A folding drone arm turns on this pin, through 90° and several times a day, in rain and grit. The pin passes through two outer cheeks, each 9 mm wide, with a 17.9 mm knuckle between them. All are aluminium, bored 5.00 mm, and the stack is 36 mm wide over its outer faces, which are free on both sides. At full thrust the arm's 36 N m presses the hinge faces together, perhaps as little as 35 mm above the pin, so the pin holds about 1 kN across its length. A depot must be able to draw it out with hand tools. The yearly need is 1,200.

Strength is not the difficulty: 1 kN over two sections of 4.96 mm diameter is 26 MPa in shear, and bending between the cheeks, at most 1,000 N × (17.9 + 2 × 9) mm / 8 = 4.5 N m, makes 375 MPa, where 420 stainless steel yields above 1,000 MPa once hardened, though at only about 350 MPa when soft. Wear is, because grit gets into a joint that is worked every day. The pin is therefore 420 stainless steel, turned, hardened and ground, so that the hard and smooth surface lasts and resists rust.

It is ground to 4.96 mm, which leaves 0.04 mm in the bores: free to turn by hand, with little play at the rotor. Over the knuckle's 17.9 mm the pressure is only 11 MPa.

A head 8 mm across and 1.5 mm thick stops it at one side. At the other, a groove 0.8 mm wide and 4 mm in diameter starts 36.1 mm from the head and takes a standard clip, just clear of the cheek. The depot pulls the clip off and pushes the pin out. The end is chamfered 0.3 mm to find the three bores.

The part in CadQuery (millimetres):

```python
"""Pivot pin."""

import cadquery as cq

BLOCK_W = 36
PIVOT_D = 5
CLIP_Z, CLIP_GROOVE = BLOCK_W + 0.1, (4, 0.8)  # DIN 6799, size 4
PIVOT_R = PIVOT_D / 2 - 0.02
PIVOT_PIN = [(0, -1.5), (3.6, -1.5), (4, -1.1), (4, 0), (PIVOT_R, 0), (PIVOT_R, CLIP_Z), (CLIP_GROOVE[0] / 2, CLIP_Z), (CLIP_GROOVE[0] / 2, CLIP_Z + CLIP_GROOVE[1]),
             (PIVOT_R, CLIP_Z + CLIP_GROOVE[1]), (PIVOT_R, CLIP_Z + 2), (PIVOT_R - 0.3, CLIP_Z + 2.3), (0, CLIP_Z + 2.3)]

result = cq.Workplane("XZ").polyline(PIVOT_PIN).close().revolve(360, (0, 0), (0, 1))
```
